Two of these catches hold a garden-hose connector on its spigot, each against 130 N of pull. The datum is the plane where the spigot's 17 mm collar reaches full size, with a 45 degree flank from 15.7 mm and a 13.6 mm neck headward; each catch lies in a slot across the 24 mm connector body, whose flat floor is 6.9 mm from the axis and which runs from 3.5 mm headward to 5.6 mm hoseward. Around it a sleeve has a locking land of 13.1 mm radius, 0.5 to 1.7 mm headward, and on both sides of it cones at 40 degrees to the axis that open to a bore of 14.75 mm radius, and a spring-loaded ring with a 24.4 mm bore pushes from the hose side. The spigot's 15.7 mm nose must be able to drive the catch back and lift it, and the collar must lift it once the land has gone; it works wet and gritty; 200,000 are needed a year.

I make it a segment of a ring, so it bears on collar and land along an arc. Acetal slides well when wet and is stiff enough for the edge.

Its flat inner face is 7 mm from the axis. That puts it 1.5 mm behind the collar, while its ends rest on the slot's floor with 0.1 mm to spare and can't drop into the bore. The catch slopes at 45 degrees like the collar's flank. With the land over it, it can't rise; with the land gone, the pull itself lifts it.

A 35 degree lead-in opens to 8 mm radius, just past the nose, so the nose lifts it too. The crown has a 13 mm radius and is 1.5 mm long, of which the land covers 1 mm. A 40 degree bevel ahead of it lets the sleeve push it in again.

It is 3.4 mm long. A pocket 0.7 mm deep in the back hides the gate's stub from the faces behind.

The part in OpenSCAD (millimetres):

```openscad
/*
Pawl. A segment of a ring. The spigot's nose pushes it back from under the sleeve's land, and its lead-in lifts it over the collar.
z runs hoseward along the spigot's axis; the datum, where the collar reaches full size, is at z = 11.
*/

$fn = 96;
eps = 0.01;

DRAFT = 1;
NECK_D = 13.6;
LOCK_D = 17;
LOCK_Z = 11;
PAWL_L = 3.4;
PAWL_TIP_R = 7;
PAWL_TOP_R = 13;
PAWL_TOP_L = 1.5;
PAWL_LEAD = 35;
CAM = 40;
// gates lie deeper than their vestiges stand
GATE_SINK = 0.7;
PAWL_GATE_R = 10.3;
PAWL_POCKET_D = 2.6;
PAWL_Z = LOCK_Z - PAWL_L;

top = LOCK_Z - PAWL_TOP_L;
point = [NECK_D / 2, LOCK_Z - (LOCK_D - NECK_D) / 2];  // where the lead-in meets the catch, which lies on the collar's flank

module ring() {
    rotate_extrude()
        polygon([
            point,
            [point[0] + (point[1] - PAWL_Z) * tan(PAWL_LEAD), PAWL_Z],
            [PAWL_TOP_R - (top - PAWL_Z) * tan(CAM), PAWL_Z],
            [PAWL_TOP_R, top],
            [PAWL_TOP_R, LOCK_Z],
            [LOCK_D / 2, LOCK_Z],
        ]);
}

module segment() {
    translate([PAWL_TIP_R, -2 * PAWL_TOP_R, -2 * PAWL_TOP_R])
        cube([PAWL_TOP_R, 4 * PAWL_TOP_R, 4 * PAWL_TOP_R]);
}

// pocket for the gate
module pocket() {
    translate([PAWL_GATE_R, 0, LOCK_Z - GATE_SINK])
        cylinder(
            h = GATE_SINK + eps,
            r1 = PAWL_POCKET_D / 2 - GATE_SINK * tan(10 * DRAFT),
            r2 = PAWL_POCKET_D / 2 + eps * tan(10 * DRAFT)
        );
}

difference() {
    intersection() {
        ring();
        segment();
    }
    pocket();
}
```
